Floor for a cabinet, 1,170 x 620 mm outside, with flammable vapour above. Extraction must draw air through the gas door, not past the floor.

x, y from the outer front left corner.
- Skin: inner faces 1.5 mm in, inside corner radius 28.5 mm.
- Rails below, 40 mm wide: along x at y 36 and 584; along y at x 36, 140, 490, 620 and 1,134.
- Posts 40 mm square, welded to rails: y 36, x 36, 460, 620, 1,134; y 447, x 620, 1,134; y 584, x 36, 620, 1,134.
- Pump with its piping, up to 35 kg: four M8 at x 185 and 445, y 293 and 479.
- Transformer, 12.5 kg: M6 at x 298 and 542, y 552.
- Pipe stay: M5 at x 110, y 167 and 197.
- Pressure switch: 6 mm port to the room below at x 715, y 108; M4 37 mm either side in y.
- Gas door: in the rear skin, with slots of 69 cm² in all. A partition along y at x 600 shuts its bay off from the pump.
- 30 a year.

This floor is a shelf for the pump and transformer and also an air barrier. One flat sheet of 2 mm S235, laser cut to 1,165 x 615 mm, does both, with its gaps sealed. It runs past the rails to within 1 mm of the skin, with corners of 27.5 mm radius to follow it.

The rails carry the weight. Each pump foot brings 35 x 9.81/4 = 86 N and stands 25 mm from the edge of a rail. Taken on a strip 50 mm wide, that bends the sheet with 86 x 25/(50 x 2²/6) = 65 MPa, so it needs no folds or ribs.

Nine openings, 46 mm square, let the posts stand directly on the rails. They leave 3 mm round each post for its weld, but also reach 3 mm past the sides of the rails, where only sealant shuts them off from the room below.

Ten round holes clear screws from M4 to M8, and one of 6.6 mm lets the switch's port reach the room's air below.

Unsealed, the sheet fails as an air barrier. In the gas door's bay the edge gap, 1 mm x 1.7 m, is 17 cm², and the openings at its six posts leave another 12 cm². Against 69 cm² of slots in the door, 29/(29 + 69) = 30% of the air would come past the floor. So silicone sealant fills the gap round every post, and a silicone foam strip, 10 x 3 mm, closes the edge gap. It is stuck under the whole edge, outside the rails, where it leaves the door's slots free, and is nicked on its inner side to turn the corners. It stands 2 mm past the edge, so the skin squeezes it by 1 mm. Both go on after the frame is welded and painted.

The part in build123d (millimetres):

```python
"""Main floor."""

import math
from build123d import *

MAIN_L = 1170
DEPTH = 620
SKIN, DECK_T, SEAM = 1.5, 2, 1
CORNER_R = 30
HOSE_Y = 182
TUBE = 40
INSET = 16
AXIS = INSET + TUBE / 2  # from the skin to the middle of a tube
BAY_X = 620
PLATE_POST_X = 460
GAS_POST_Y = 447
LINING = SKIN + SEAM
WAFER_Y = 282
KF_GAP = 3.9
KF_LEG = 50
FORE_Y = WAFER_Y + 2 * KF_LEG + KF_GAP
PUMP_X = 315
PUMP_FEET = (260, 186)
STAY_X = 91
PLATE_T = 5
PLATE_FACE = INSET + TUBE + PLATE_T
CONTROL_LANE = 47
DRAUGHT_AT = (715, PLATE_FACE + CONTROL_LANE)
DRAUGHT_PITCH = 74
TRANSFORMER_AT = (420, 552)
TRANSFORMER_PITCH = 244
PX = (1, 0, 0)
PY = (0, 1, 0)
PZ = (0, 0, 1)
ADD, CUT, BOTH = Mode.ADD, Mode.SUBTRACT, (-1, 1)
CLEAR = {3: 3.4, 4: 4.5, 5: 5.5, 6: 6.6, 8: 9}


def at(point, z_way=PZ, x_way=None):
    """The place whose origin is point and whose z and x axes point these ways."""
    return Location(Plane(point, x_dir=x_way or (PY if abs(tuple(z_way)[0]) > 0.9 else PX), z_dir=z_way))


def square(pitch_x, pitch_y=None):
    return [(i * pitch_x / 2, k * (pitch_y or pitch_x) / 2) for i in BOTH for k in BOTH]


def oblong(width, height, radius=0, u=0, v=0):
    return [(u + i * width / 2, v + k * height / 2, radius) for i, k in ((-1, -1), (1, -1), (1, 1), (-1, 1))]


def span(us, vs, radius=0):
    return oblong(abs(us[1] - us[0]), abs(vs[1] - vs[0]), radius, sum(us) / 2, sum(vs) / 2)


def boss(d, points, way, length, mode=ADD):
    with Locations(*[at(p, way) for p in points]):
        Cylinder(d / 2, length, align=(Align.CENTER, Align.CENTER, Align.MIN), mode=mode)


def drill(d, points, way, depth):
    boss(d, points, way, depth, CUT)


def profile(plane, *outlines):
    """A sketch of closed outlines; a corner (u, v, radius) is rounded."""
    with BuildSketch(plane) as sketch:
        for corners in outlines:
            turn = sum(a[0] * b[1] - b[0] * a[1] for a, b in zip(corners, [*corners[1:], corners[0]]))
            Polygon(*[c[:2] for c in (corners if turn > 0 else corners[::-1])], align=None)
        round_corners = [c for corners in outlines for c in corners if len(c) > 2 and c[2]]
        for radius in sorted({c[2] for c in round_corners}):
            fillet([v for v in sketch.vertices() if any(c[2] == radius and math.hypot(v.X - c[0], v.Y - c[1]) < 1e-4 for c in round_corners)], radius)
    return sketch.sketch


def prism(axis, ends, *outlines, mode=ADD):
    """Outlines extruded along X (drawn in y, z), Y (x, z) or Z (x, y) from one end to the other."""
    start = min(ends)
    plane, way = {"X": (Plane.YZ.offset(start), PX), "Y": (Plane.XZ.offset(-start), PY), "Z": (Plane.XY.offset(start), PZ)}[axis]
    extrude(profile(plane, *outlines), max(ends) - start, dir=way, mode=mode)


REAR = DEPTH - AXIS
PUMP_MOUNTS = [(PUMP_X + u, FORE_Y + v) for u, v in square(*PUMP_FEET)]
STAY_HOLES = [(STAY_X + 19, HOSE_Y + s * 15) for s in BOTH]
TRANSFORMER_HOLES = [(TRANSFORMER_AT[0] + s * TRANSFORMER_PITCH / 2, TRANSFORMER_AT[1]) for s in BOTH]
DRAUGHT_HOLES = [(DRAUGHT_AT[0], DRAUGHT_AT[1] + s * DRAUGHT_PITCH / 2) for s in BOTH]


def floor_sheet(length, posts):
    """It ends 1 mm from the skin. A foam strip under the edge closes that gap, and sealant those round the posts, so that the extraction draws its air through the gas door's slots."""
    prism("Z", (0, DECK_T), span((LINING, length - LINING), (LINING, DEPTH - LINING), CORNER_R - LINING))
    corners = [(x, y) for x in (AXIS, length - AXIS) for y in (AXIS, REAR)]
    prism("Z", (0, DECK_T), *[oblong(TUBE + 6, TUBE + 6, 2, x, y) for x, y in corners + posts], mode=CUT)


with BuildPart() as floor:
    floor_sheet(MAIN_L, [(PLATE_POST_X, AXIS), (MAIN_L - AXIS, GAS_POST_Y), *[(BAY_X, y) for y in (AXIS, GAS_POST_Y, REAR)]])
    for d, spots in ((CLEAR[8], PUMP_MOUNTS), (CLEAR[5], STAY_HOLES), (CLEAR[6], [*TRANSFORMER_HOLES, DRAUGHT_AT]), (CLEAR[4], DRAUGHT_HOLES)):
        drill(d, [(*p, 0) for p in spots], PZ, DECK_T)

result = floor.part
```
